This cover closes the leading half of a delivery robot's waisted upper body.
- Datum: the robot's axis at floor level, y forward.
- It meets the other half-cover at y = 0, flush. That one's outside has radius 215 at height 610 and grows along a 2,650 mm arc above and below; its wall is 3 mm. Its own ribs, in threes about heights 354 and 690, reach 6 mm behind this cover's wall.
- Lower edge at 334, over a scanner's slot. Upper edge on a plane 913 high at the axis, rising 4.3° forward.
- M4 threads at y = 13, heights 524 and 790, on both sides, behind faces 210.9 and 215.6 from the middle.
- A trim strip, 52 wide, covers each seam from 442 to 837, sunk 1.2. Its 7 mm hooks enter at heights 476, 575, 720 and 828, on both sides of the seam and 12, 7, 7 and 12 from it.
- A camera at y = 210, height 907, looks 37° down and needs 22° free either side.
- A 19 mm on/off button at the front, 500 high, safe from knocks.
- Inside, a door sweeps to radius 195.5 at 556 and 213 at 878. It turns on the right only, and its edge stops 55° forward of the seam.
- 3,000 a year; luggage knocks, daily wiping.

The inside needs pads, ribs and slots in exact places, which a thermoformed sheet can't give. So it is injection-moulded ABS, 3 mm thick, and draws straight forward. The sunken seats of the trim strips, with their screw holes and hook slots, lie across that direction; two slides form them.

Two long edges of thin plastic won't stay flush by themselves. Groups of three small ribs at heights 410, 610 and 862 reach 6 mm behind the other cover's wall and keep it from sinking in; that cover's ribs at 354 and 690 do the same for this one.

Flat pads back the countersunk screw holes and the hook slots. On the pads, low ribs give the hooks' barbs an edge to catch. At 790 the pad lies at radius 215.6, while the door passes at about 208.

Under the camera the round body is cut by a flat about 59° below the level, parallel to the lowest line of sight, so the view stays free. The flat cuts into the door's circle, but the door stops short of it: at 878 its edge reaches y = 174.5, and the inside of the flat lies at 179.1. The button has a 19.5 mm hole in a dish about 5 mm deep, so luggage slides over it.

CAD program (FreeCAD, mm):

```python
"""Lidar shell."""

import math

import FreeCAD as App
import Part
from FreeCAD import Vector

FAR = 1200  # beyond every piece
SIDES = (-1, 1)  # left, right


def tan(angle):
    return math.tan(math.radians(angle))


CLEAR = {3: 3.4, 4: 4.5, 5: 5.5, 6: 6.6, 10: 10.5}
WALL, DRAFT = 3, 1
WAIST_R, WAIST_Z, FLARE_R = 215, 610, 2650
BAND_Z = 266
RIM_Z = 913
RIM_TILT = 4.3
SLOT_TOP = 334
STRIP_W = 52
STRIP_Z = 442
STRIP_TOP = 837
STRIP_CORNER = 14
STRIP_SEAT = 1.2
SEAM_Y, SEAM_ZS, SEAM_PAD, SEAM_SINK = 13, (524, 790), 4.3, 1.2  # screws under the flank strips
STRIP_PLAY, STRIP_SHRINK = 0.3, 0.5  # round the strip in its seat, and more at each end for its shrinkage
TONGUE_ZS = {-1: (354, 690), 1: (410, 610, 862)}  # by the side of y = 0 that their shell is on
TONGUE_L, TONGUE_T, TONGUE_H, TONGUE_PITCH = 6, 1.5, 3.5, 10
HOOK_ROWS = [(12, 476), (7, 575), (7, 720), (12, 828)]  # y, z: the flank strips' pairs of snap hooks, which grip across the seam
HOOK_W, HOOK_T, HOOK_BARB, HOOK_FLOAT = 7, 1, 0.5, 1.2  # they float up and down in their slots
HOOK_RIB_H, HOOK_RIB_T, HOOK_RIB_PITCH = 0.8, 1.5, 4
NOTCH_TOP, NOTCH_FOOT = (150, 932), (223, 811)  # y, z of the flat under the camera
BUTTON_Z, BUTTON_Y, BUTTON_DISH, BUTTON_HOLE = 500, 212, 34, 19.5  # on/off button


def skin_r(z):
    return WAIST_R + FLARE_R - math.sqrt(FLARE_R**2 - (z - WAIST_Z) ** 2)


def seam_x(z):
    """The flat inside the shells that a seam screw pulls on."""
    return round(skin_r(z) - STRIP_SEAT - SEAM_PAD, 1)


RIM = App.Placement(Vector(0, 0, RIM_Z), App.Rotation(Vector(1, 0, 0), RIM_TILT))


def polygon(points):
    """The closed wire through the points."""
    corners = [Vector(*point) for point in points]
    return Part.makePolygon(corners + corners[:1])


def turned(points):
    """The outline (r, z) turned about z."""
    face = Part.Face(polygon([(r, 0, z) for r, z in points]))
    return face.revolve(Vector(0, 0, 0), Vector(0, 0, 1), 360)


def block(x0=-FAR, x1=FAR, y0=-FAR, y1=FAR, z0=-FAR, z1=FAR):
    return Part.makeBox(x1 - x0, y1 - y0, z1 - z0, Vector(x0, y0, z0))


def tapered(*outlines):
    """A ruled body through outlines of points."""
    return Part.makeLoft([polygon(points) for points in outlines], True, True)


def countersinks(places):
    """For ISO 10642 M4."""
    hole = turned([(0, -9), (CLEAR[4] / 2, -9), (CLEAR[4] / 2, -2.25), (6, 1.5), (0, 1.5)])
    return [hole.transformed(place.toMatrix()) for place in places]


def skin(inset=0, z0=BAND_Z - 10, z1=960):
    """All that lies inset or more under the skin."""
    low, middle, high = [Vector(skin_r(z) - inset, 0, z) for z in (z0, (z0 + z1) / 2, z1)]
    flare = Part.Arc(low, middle, high).toShape()
    rest = Part.makePolygon([high, Vector(0, 0, z1), Vector(0, 0, z0), low])
    face = Part.Face(Part.Wire([flare] + rest.Edges))
    return face.revolve(Vector(0, 0, 0), Vector(0, 0, 1), 360)


def strip_outline(side, more=0, longer=0):
    width = STRIP_W + 2 * more
    height = STRIP_TOP - STRIP_Z + 2 * (more + longer)
    corner = Vector(190 if side > 0 else -310, -width / 2, (STRIP_Z + STRIP_TOP - height) / 2)
    body = Part.makeBox(120, width, height, corner)
    return body.makeFillet(STRIP_CORNER + more, [e for e in body.Edges if e.BoundBox.XLength > 100])


def seam_pads(way):
    """Flats behind the seam screws and the strips' hooks, in the shell on that side of y = 0."""
    def outline(side, z, y):
        lean = (SEAM_Y + 5 - y) * tan(0.6)
        return [(side * x, way * y, z + up * (11 - lean)) for x, up in ((seam_x(z) + lean, -1), (300, -1), (300, 1), (seam_x(z) + lean, 1))]

    heights = [*SEAM_ZS, *[z for _, z in HOOK_ROWS]]
    return [tapered(outline(side, z, -1), outline(side, z, 60)).common(skin(WALL - 0.7)) for side in SIDES for z in heights]


def seam_tongues(way):
    """Ribs of the shell on that side of y = 0, in threes, whose ends lie behind the other shell's edge and keep the seam flush."""
    def outline(side, z, y):
        lean = (y + TONGUE_L) * tan(0.55)
        inner = [(side * (skin_r(z) - WALL - TONGUE_H - lean), way * y, z + up * (TONGUE_T / 2 + lean)) for up in SIDES]
        return inner + [(side * 300, v, w) for _, v, w in inner[::-1]]

    beyond = block(y1=0) if way > 0 else block(y0=0)
    other_wall = beyond.cut(skin(WALL + 0.15))
    heights = [z + step * TONGUE_PITCH for z in TONGUE_ZS[way] for step in (-1, 0, 1)]
    return [tapered(outline(side, z, -TONGUE_L), outline(side, z, 50)).common(skin(WALL - 0.7)).cut(other_wall) for side in SIDES for z in heights]


def hook_ribs(way):
    """Two on the flat behind each hook. Its barb catches on them, so its arm is long enough to bend"""
    def outline(side, row, z, y):
        lean = (SEAM_Y + 5 - y) * tan(0.6)
        crest = seam_x(row) - HOOK_RIB_H + lean
        return [(side * x, way * y, z + up * (HOOK_RIB_T / 2 - lean)) for x, up in ((crest, -1), (300, -1), (300, 1), (crest, 1))]

    ribs = [(side, row, row + up * HOOK_RIB_PITCH / 2) for side in SIDES for _, row in HOOK_ROWS for up in SIDES]
    return [tapered(outline(*rib, -0.5), outline(*rib, 50)).common(skin(WALL - 0.4)) for rib in ribs]


def hook_slots(side, way):
    def outline(y, z, out):
        wider = out * tan(DRAFT)
        back, half = -HOOK_T - 2 * HOOK_BARB - wider, HOOK_W / 2 + HOOK_FLOAT + wider
        x = side * (seam_x(z) - HOOK_RIB_H + out)
        return [(x, way * (y - u), z + v) for u, v in ((back, -half), (wider, -half), (wider, half), (back, half))]

    return [tapered(outline(y, z, -0.5), outline(y, z, 8)) for y, z in HOOK_ROWS]


def seam_screws(way):
    return [
        App.Placement(Vector(side * (seam_x(z) + SEAM_PAD - SEAM_SINK), way * SEAM_Y, z), App.Rotation(Vector(0, 1, 0), side * 90))
        for z in SEAM_ZS
        for side in SIDES
    ]


def strip_seats():
    return [strip_outline(side, STRIP_PLAY, STRIP_SHRINK).cut(skin(STRIP_SEAT)) for side in SIDES]


def seam_holes(way):
    return countersinks(seam_screws(way)) + [slot for side in SIDES for slot in hook_slots(side, way)]


def notch(inset=0):
    """What the flat under the camera takes from the body."""
    (y0, z0), (y1, z1) = NOTCH_FOOT, NOTCH_TOP
    back = inset * math.hypot(y1 - y0, z1 - z0) / (z1 - z0)
    points = [(2 * y0 - y1 - back, 2 * z0 - z1), (400, 2 * z1 - z0), (2 * y1 - y0 - back, 2 * z1 - z0)]
    return Part.Face(polygon([(-FAR, y, z) for y, z in points])).extrude(Vector(2 * FAR, 0, 0))


def lidar_shell_body(inset):
    r = (BUTTON_DISH + 1.2 * inset) / 2
    dish = Part.makeCone(r, r + 16 * tan(30), 16, Vector(0, BUTTON_Y - inset, BUTTON_Z), Vector(0, 1, 0))
    return skin(inset).cut(notch(inset)).cut(dish)


def make_lidar_shell():
    shell = lidar_shell_body(0).cut(lidar_shell_body(WALL))
    shell = shell.multiFuse(seam_pads(1))
    shell = shell.multiFuse(hook_ribs(1))
    shell = shell.cut(block(y1=0))
    shell = shell.multiFuse(seam_tongues(1)).removeSplitter()
    shell = shell.cut(block(z1=SLOT_TOP))
    shell = shell.cut(block(z0=0).transformed(RIM.toMatrix()))
    shell = shell.cut(Part.makeCylinder(BUTTON_HOLE / 2, 3 * WALL, Vector(0, BUTTON_Y - 1.5 * WALL, BUTTON_Z), Vector(0, 1, 0)))
    shell = shell.cut(strip_seats())
    return shell.cut(seam_holes(1))


result = make_lidar_shell()
Part.show(result)
```
